Two half-rack RF generators of 16 kg each stand one above the other beside an etch module, and this frame encloses and holds them; 360 are needed a year, for clean rooms, and cables and water hoses reach the generators from behind. Measured right from the module frame's side, back from the generators' fronts and up from the floor, each generator is centred at 71 and is 132 wide, 216 high and 470 deep, with undersides at 206 and 476 and M4 ear screws 44 to either side at heights 192, 436, 462 and 706, of which a shelf takes the middle four. A bearer carries the frame at height 204 and closes most of its right side at 144, a deck begins at 784, and the module frame offers an M6 thread 479 back and 707 up, above a plinth whose front edge lies 446 back and 120 up.

As the bearer closes most of the right side, a channel is enough: roof, left wall and floor, folded from one blank of 1.9 mm DC01. It is 144 wide, 518 high and 576 long. The lower generator lies on its floor. Behind the generators 106 mm remain for plugs and hoses, and the back is open.

The outer ear screws need metal above and below the generators. So the roof's front edge folds down by 27, to 3 above the upper generator, and the floor's front edge folds down to 150. Each tab is tapped M4 twice.

The generators' centre lies 211 in front of the plinth's edge, so the rack wants to tip forward. One M6 screw through the left wall holds its top to the module frame, with 314 N x 0.211 / 0.587 = 113 N. Its hole is 7.5 wide, because the places of two welded frames scatter.

The part in CadQuery (millimetres):

```python
"""Rack frame. x runs right, y back and z up from the floor; the module frame's side is at x = 319, and the generators' fronts are at y = -636."""

import cadquery as cq

SHEET, BEND, ALLOY_BEND = 1.9, 1, 2  # covers and cabinets, and their inside radius in mild steel and in aluminium or stainless
FOLD = SHEET + ALLOY_BEND
FRAME_RIGHT = 319
STAY_HOLE = 7.5
RACK_X = (FRAME_RIGHT, 463)
RACK_Y = (-636, -60)
RACK_Z = (204, 722)
SHELF_Z = 476
GENERATOR_H = 216

(left, right), (front, back), (floor, top) = RACK_X, RACK_Y, RACK_Z
outer = SHEET + BEND  # outside radius of a bend


def relief(z):
    """The cut that frees a tab at both sides."""
    return cq.Workplane("XY", origin=(left + 6, front, z)).box(
        right - left - 4, FOLD + 1, 2 * SHEET, centered=(False, False, True)
    )


def tab(z, tip):
    """A short flange on a wall's edge, from the wall's upper face at z down to the tip."""
    return (
        cq.Workplane("YZ", origin=(left + 8, 0, 0))
        .moveTo(front + 10, z)
        .lineTo(front + outer, z)
        .tangentArcPoint((-outer, -outer))
        .lineTo(front, tip)
        .lineTo(front + SHEET, tip)
        .lineTo(front + SHEET, z - outer)
        .tangentArcPoint((BEND, BEND))
        .lineTo(front + 10, z - SHEET)
        .close()
        .extrude(right - left - 8)
    )


frame = (
    cq.Workplane("XZ", origin=(0, back, 0))
    .moveTo(right, top)
    .lineTo(left + outer, top)
    .tangentArcPoint((-outer, -outer))
    .lineTo(left, floor + outer)
    .tangentArcPoint((outer, -outer))
    .lineTo(right, floor)
    .lineTo(right, floor + SHEET)
    .lineTo(left + outer, floor + SHEET)
    .tangentArcPoint((-BEND, BEND))
    .lineTo(left + SHEET, top - outer)
    .tangentArcPoint((BEND, BEND))
    .lineTo(right, top - SHEET)
    .close()
    .extrude(back - front)
)

# a screw holds the rack's top to the module frame
stay_hole = cq.Workplane("YZ", origin=(left, -157, top - 15)).circle(STAY_HOLE / 2).extrude(SHEET)
frame = frame.cut(stay_hole)

for z, tip in ((top, top - 27), (floor + SHEET, 150)):
    frame = frame.cut(relief(z)).union(tab(z, tip))

# screws for the generators' ears
ear_holes = (
    cq.Workplane("XZ", origin=(390, front, 0))
    .pushPoints([(x, z) for x in (-44, 44) for z in (SHELF_Z + GENERATOR_H + 14, floor + SHEET - 14)])
    .circle(4 / 2)
    .extrude(-3)
)
frame = frame.cut(ear_holes)

result = frame
```
